A small greenhouse robot has a narrow hull hung between two track frames, and this is the hull's side wall; one design should serve left and right, 10 a year. Measured from the front M8 hanging bolt, rearward and up, the second bolt is at (172, 0), M3 screws for the battery tray at (89, -15.5) and (165, -15.5), for the deck at (2, 54.5) and (19, 54.5), for a lamp at (42, -21) and for fuse holders at (157, 3). The deck slopes at 55°, and its underside runs from (-37, 24) to (-8, 66). Two walls carry about 3 kg together in damp air; motors lie below -34 mm, a cross-member above 77 mm, and cables cross as low as 23 mm from 66 mm rearward.

The wall has to join two bolts, a tray and a sloping deck in one plane, so a flat plate does it. I cut it from 2 mm 5052-H32, which stands damp air unpainted; the edges are tumbled. Load hardly matters: even if one bolt took all 30 N, that would be 2 MPa on an 8 x 2 mm bearing area.

The front edge follows the deck's underside at 55°. Behind the deck the top falls to 15 mm above the bolts, which leaves 8 mm under the crossing cables. The lower edge runs straight, 29 mm below the bolts and 5 mm clear of the motors. Corners are rounded to 3 mm.

Bolt holes are 8.5 mm and screw holes 3.4 mm. All are plain and go straight through, so the same blank turns over for the other side. The fuse hole is then spare on the left, which is simpler than keeping two parts.

The model, in CadQuery:

```python
"""Hull side. Its sloping front edge carries the deck. x runs rearward and y up; the front M8 bolt is at (-82, 103), not at the origin."""

import math
import cadquery as cq

SHEET = 2
M3_CLEAR = 3.4
M8_CLEAR = 8.5
BOLT_YS, BOLT_Z = (-82, 90), 103
HULL_LOW = 74
HULL_REAR = 106
HULL_REAR_TOP = 118
HULL_CHIN = -96
HULL_WAIST = -22
NOSE = cq.Vector(0, -121, 128)
SLOPE = 55
GLACIS_L = 50
DECK_REAR = -57
UPHILL = cq.Vector(0, math.cos(math.radians(SLOPE)), math.sin(math.radians(SLOPE)))
OUTWARD = cq.Vector(0, -UPHILL.z, UPHILL.y)
CREST = NOSE + UPHILL * GLACIS_L
DECK_SCREW_YS, DECK_SCREW_Z = (-80, -63), CREST.z - 11.5
TRAY_SCREW_YS = (7, 83)
TRAY_SCREW_Z = 87.5
FUSE_AT = (75, 106)
LAMP_Y = -54
LAMP_Z = 82
LAMP_SCREW = 14
HULL_SCREWS = [*[(y, DECK_SCREW_Z) for y in DECK_SCREW_YS], *[(y, TRAY_SCREW_Z) for y in TRAY_SCREW_YS]]

nose = NOSE - OUTWARD * SHEET
crest = nose + UPHILL * ((CREST.z - nose.z) / UPHILL.z)
side = (
    cq.Workplane("XY")
    .polyline([(nose.y, nose.z), (HULL_CHIN, HULL_LOW), (HULL_REAR, HULL_LOW), (HULL_REAR, HULL_REAR_TOP),
               (HULL_WAIST, HULL_REAR_TOP), (DECK_REAR + 3, CREST.z), (crest.y, crest.z)])
    .close()
    .extrude(SHEET)
    .edges("|Z")
    .fillet(3)
    .faces(">Z")
    .workplane(origin=(0, 0, 0))
    .pushPoints([(y, BOLT_Z) for y in BOLT_YS])
    .hole(M8_CLEAR)
    .pushPoints([*HULL_SCREWS, (LAMP_Y + LAMP_SCREW, LAMP_Z), FUSE_AT])
    .hole(M3_CLEAR)
)

result = side
```
